Design the fixed internal gear of a small 6:1 planetary stage. The sun has 12 teeth and drives; the carrier is the output. Three 24-tooth planets run inside the ring on a 9 mm radius: module 0.5, 20°, profile shift -0.4, tips 12.6 mm. Their teeth lie at z 9.1 to 15.1, from the output face, and slide in from the rear during assembly.

The ring sits in an aluminium body, in a 34.8 mm bore with its floor at z 8.8. A bearing's outer ring begins at z 15.4. Three 2 x 6 mm dowels at 60°, 180° and 300°, centred on that bore's edge from z 9.3, stop it from turning. The body's wall there is thin and must not be stretched.

At peak the ring resists 8.6 N m, 191 N at each planet. Output backlash may be 15 arcmin in all. Greased; 1,500 a year.

A ratio of 6 with a fixed ring asks for 5 × 12 = 60 teeth. With the planets' shift of -0.4, the 9 mm centre holds.

I use 42CrMo4: turned, broached straight through, hardened, then ground outside, true to the teeth. Broaching suits an open ring and gives every piece the same teeth. Each is thinned 0.008 mm for backlash.

The outside is 34.78 mm, a slip fit for retaining compound, because a press fit would stretch the thin body. About 2 mm of steel remains behind the tooth gaps. The dowels carry 8.6 / (3 × 0.0174) = 165 N each, in half-round grooves 1 mm deep. All three grooves lie behind a tooth, not a gap, where the ring is thickest.

The bore is 29 mm, outside the 28.2 mm base circle, so the flanks are involute to their tips. The rear tooth ends have a 0.3 mm chamfer to lead the planets in. The ring ends level with their teeth at z 15.1.

The part in build123d (millimetres):

```python
"""Ring gear."""

import math
from build123d import *

LEAD_IN = 0.3
MODULE, PRESSURE_ANGLE, SHIFT = 0.5, 20, 0.4
RING_TEETH = 60
THINNING = 0.008  # off each tooth: 6 arcmin at the output, and the needles' play adds 2
TOOTH_CHAMFER = 0.3
MAIN_W = 7
Z_MAIN = 1.2
Z_CARRIER = Z_MAIN + MAIN_W
NEEDLE_W = 7
WASHER_T = 0.3
END_PLAY = 0.1
TOOTH_W = 6
Z_PLANET = Z_CARRIER + WASHER_T + END_PLAY
Z_TEETH = Z_PLANET + (NEEDLE_W - TOOTH_W) / 2
RING_SEAT_D = 34.8
RING_PLAY = 0.02
RING_BORE = 29
Z_RING = 8.8
Z_RING_TOP = Z_TEETH + TOOTH_W
KEYS = 3
KEY_D = 2
KEY_ANGLE = 60


def polar(r, angle):
    return r * math.cos(math.radians(angle)), r * math.sin(math.radians(angle))


def bolt_circle(d, count, start=0):
    return [polar(d / 2, start + k * 360 / count) for k in range(count)]


KEY_HOLES = bolt_circle(RING_SEAT_D, KEYS, KEY_ANGLE)


def half_section(*points):
    """A turned profile, from (radius, z) corners."""
    with BuildSketch(Plane.XZ) as section:
        Polygon(*points, align=None)
    return section.sketch


def at_height(z, sketch):
    return Pos(0, 0, z) * sketch


def tip_d(teeth, shift):
    return MODULE * (teeth + 2 + 2 * shift)


def toothed(teeth, shift, root, tip, thinning):
    """An involute outline between two diameters, with a tooth on +x."""
    alpha = math.radians(PRESSURE_ANGLE)
    base_r = MODULE * teeth / 2 * math.cos(alpha)
    at_base = (math.pi / 2 + 2 * shift * math.tan(alpha) - thinning / MODULE) / teeth + math.tan(alpha) - alpha
    first, last = (math.sqrt(max(d / 2 / base_r, 1) ** 2 - 1) for d in (root, tip))
    rolls = [first + (last - first) * k / 5 for k in range(6)]
    flank = [(base_r * math.hypot(1, t), math.degrees(at_base - t + math.atan(t))) for t in rolls]
    pitch = 360 / teeth
    foot = flank[0][1] + (math.degrees(0.4 * MODULE / root) if root / 2 < base_r else 0)
    with BuildSketch() as wheel:
        with BuildLine():
            for k in range(teeth):
                middle = k * pitch
                for side in (-1, 1):
                    Spline([polar(r, middle + side * half) for r, half in flank])
                    if root / 2 < base_r:
                        Line(polar(root / 2, middle + side * foot), polar(base_r, middle + side * flank[0][1]))
                CenterArc((0, 0), tip / 2, middle - flank[-1][1], 2 * flank[-1][1])
                CenterArc((0, 0), root / 2, middle + foot, pitch - 2 * foot)
        make_face()
    return wheel.sketch


def ring_gaps():
    """What the broach takes out of the ring gear, which keeps a tooth on +x."""
    return Rot(0, 0, 180 / RING_TEETH) * toothed(RING_TEETH, -SHIFT, RING_BORE, tip_d(RING_TEETH, -SHIFT) + MODULE / 2, -THINNING)


seat, bore = (RING_SEAT_D - RING_PLAY) / 2, RING_BORE / 2
with BuildPart() as ring:
    revolve(half_section(
        (bore, Z_RING), (seat - LEAD_IN, Z_RING), (seat, Z_RING + LEAD_IN), (seat, Z_RING_TOP),
        (bore + TOOTH_CHAMFER, Z_RING_TOP), (bore, Z_RING_TOP - TOOTH_CHAMFER)), Axis.Z)
    extrude(at_height(Z_RING, ring_gaps()), Z_RING_TOP - Z_RING, dir=(0, 0, 1), mode=Mode.SUBTRACT)
    with Locations([(x, y, Z_RING_TOP) for x, y in KEY_HOLES]):
        Hole(KEY_D / 2)

result = ring.part
```
